A small oven shrinks sleeves over spliced fibre. At each end a hinged clamp holds the fibre straight. Design that clamp; 4,000 a year, two per oven.

From the hinge axis, y forward, z up:

- Hinge pin 2.5 mm, in a bay 12.5 mm wide.
- The fibre crosses at y = 10 on a seat at z = −3.2. It is gripped through a rubber pad 11.5 × 3.2 × 1 mm.
- A 5 × 3 mm magnet lies flush in the seat at y = 14.1. Its twin belongs in the clamp and must stop 0.2 mm short of it.
- The oven's lid turns on the same axis. It carries a 1.5 mm pin at y = 4.6, z = −1.2, which ends 4 mm from the clamp's middle plane. This pin must lift the clamp after 30 to 50° of lid swing. It comes from the right at one end of the oven and from the left at the other.
- A finger can also lift the clamp alone.
- The trough, at 200 °C, ends 9.5 mm from the middle plane.

Measured along the fibre, the hot trough ends under 4 mm from the clamp's side, so the material is PPS with 40% glass, injection-moulded. It is cored from below to a 1.6 mm roof.

The body is 11.8 mm wide, which leaves about 0.3 mm each side in the bay, and turns on a 2.65 mm hole. Its underside stops 1 mm above the seat, the thickness of the pad. The magnet's pocket ends at z = 0, so a 3 mm magnet reaches z = −3.0 and keeps its 0.2 mm gap. The pad, not the magnets, takes the closing force.

Notches in both side walls admit the lid's pin from either side, so one moulding serves both ends. Their roof is at z = 2.7. The pin starts 14.6° below level on a 4.75 mm radius and touches the roof after 39°.

The front reaches y = 20 and has a scoop 2.5 mm deep under a lip, for a fingertip.

CAD program (CadQuery, mm):

```python
"""Heater clamp, drawn from the hinge axis with its front toward -y: the brief's y changes sign here.

SEAT_Z, HEATER_AXIS and FLAP_MAGNET_Y count from the fibre in y and from the oven's underside in z.
"""

import cadquery as cq

SEAT_Z = 15.5
HEATER_AXIS = (10, 18.7)
HEATER_PIN = 2.5
FLAP_MAGNET_Y = -4.1
PAD_T = 1
MAGNET_GAP = 0.2


def rect(x0, x1, y0, y1, r=0):
    sketch = cq.Sketch().push([((x0 + x1) / 2, (y0 + y1) / 2)]).rect(x1 - x0, y1 - y0).reset()
    if r:
        sketch = sketch.vertices().fillet(r).reset()
    return sketch


FLAP_SCOOP, FLAP_LOW = (-4.7, 4.7, -1.2, 3.1), SEAT_Z + PAD_T - HEATER_AXIS[1]
DOG_NOTCH = rect(-7, 7, -6, -3)


def flap_scoop():
    x0, x1, z0, z1 = FLAP_SCOOP
    return (
        cq.Workplane("ZX", origin=(0, -20.2, 0))
        .placeSketch(rect(z0, z1, x0, x1, 1.5))
        .extrude(20.2 - 17.5, taper=5)
    )


y, low = -HEATER_AXIS[0], FLAP_LOW
base = cq.Workplane("XY", origin=(0, 0, low))
magnet = cq.Workplane("XY", origin=(0, y + FLAP_MAGNET_Y, low))

side = (
    cq.Workplane("YZ")
    .moveTo(-21, low)
    .lineTo(2.45 - 2.2, low)
    .tangentArcPoint((2.45, low + 2.2), relative=False)
    .lineTo(2.45, 5)
    .lineTo(-21, 5)
    .close()
    .extrude(7, both=True)
)
core = base.placeSketch(rect(-4.3, 4.3, y + 0.8, -2.4, 0.6)).extrude(2.7 - low, taper=1)
magnet_pocket = magnet.circle(5.1 / 2).extrude(SEAT_Z + MAGNET_GAP + 3 - HEATER_AXIS[1] - low)
magnet_relief = magnet.circle(3.6 / 2).extrude(2.7 - low, taper=0.5)
notch = base.placeSketch(DOG_NOTCH).extrude(2.7 - low, taper=1)
pin_bore = cq.Workplane("YZ").circle((HEATER_PIN + 0.15) / 2).extrude(7, both=True)

clamp = (
    base.placeSketch(rect(-5.9, 5.9, -20, 2.4, 0.6))
    .extrude(4.3 - low, taper=1)
    .intersect(side)
    .cut(core)  # cored
    .cut(magnet_pocket)
    .cut(magnet_relief)
    .cut(notch)
    .cut(flap_scoop())
    .cut(pin_bore)
)

result = clamp
```
